This part joins shoulder to elbow on a show robot and carries two hobby servos, shafts forward. Measure from the shoulder servo's shaft, along the arm. The elbow servo's shaft is at 80 mm.

Each case is 40.5 × 20 mm, with its middle 10 mm from its shaft, toward the other servo. The flanges rest on the front face and have four M4 holes on 49 × 10 mm. Cases go in from the front. At the shaft end of each, a lead boot 5 mm wide stands out 1 mm.

The right arm uses one diagonal pair of screws per servo, the left arm the other. One design must serve both. A 3 mm backing with your outline is glued behind and shares the load. With the hand blocked, the stalled shoulder bends the pair fore and aft with 1.86 N m. The shoulder bracket's web passes 48 mm from the first shaft. We need 40 a year, for indoor use.

Two servos in one plane need only a flat plate with two windows, so I laser-cut it from 3 mm plywood.

The windows are 41 × 20.5 mm, which gives each case 0.5 mm of play. A 6 mm round notch at each shaft end lets the boot and lead through. All four 4.3 mm screw holes are cut at each servo, so the plate fits either arm.

The weak place is beside the windows. At 35 mm wide, the plate leaves two rails of 7.25 mm. With the backing they are 6 mm thick and see 1,860 / (14.5 × 6² / 6) = 21 MPa. This plate alone would see about 86 MPa, so it relies on the glue.

The ends are round and reach 25 mm past each shaft, well inside the bracket's 48 mm. The price of the notch is a web of about 1.2 mm between it and the nearest screw holes.

The part in build123d (millimetres):

```python
"""Upper arm."""

from build123d import *

PLY = 3  # the sheet's thickness
M4_CLEAR = 4.3
SERVO_L, SERVO_W, SERVO_OFFSET = 40.5, 20, 10
SERVO_PITCH, SERVO_ROW = 49, 10
SERVO_HOLES = [(SERVO_OFFSET + i * SERVO_PITCH / 2, j * SERVO_ROW / 2) for i in (-1, 1) for j in (-1, 1)]
SERVO_END = SERVO_OFFSET - SERVO_L / 2
SERVO_PLAY = 0.5
LEAD_NOTCH, LEAD_NOTCH_AT = 6, SERVO_END - SERVO_PLAY / 2  # lets boot and lead through a window
UPPER_L, UPPER_W, UPPER_END = 80, 35, 25


def holes(d, *places):
    with Locations(*places):
        Circle(d / 2, mode=Mode.SUBTRACT)


def windows(w, h, *places):
    with Locations(*places):
        Rectangle(w, h, mode=Mode.SUBTRACT)


def servo_seat(place, notch=True):
    """Window and screw holes for a standard servo whose shaft is at place, with a notch where its lead has to pass."""
    with Locations(place):
        windows(SERVO_L + SERVO_PLAY, SERVO_W + SERVO_PLAY, (SERVO_OFFSET, 0))
        holes(M4_CLEAR, *SERVO_HOLES)
        if notch:
            holes(LEAD_NOTCH, (LEAD_NOTCH_AT, 0))


def upper_arm_sketch():
    with BuildSketch() as sketch:
        with Locations((UPPER_L / 2, 0)):
            SlotOverall(UPPER_L + 2 * UPPER_END, UPPER_W)
        servo_seat(Location())
        servo_seat(Location((UPPER_L, 0, 0), 180))
    return sketch.sketch


sketch = upper_arm_sketch()
thickness = PLY

with BuildPart() as part:
    extrude(sketch, amount=thickness, dir=(0, 0, 1))

result = part.part
```
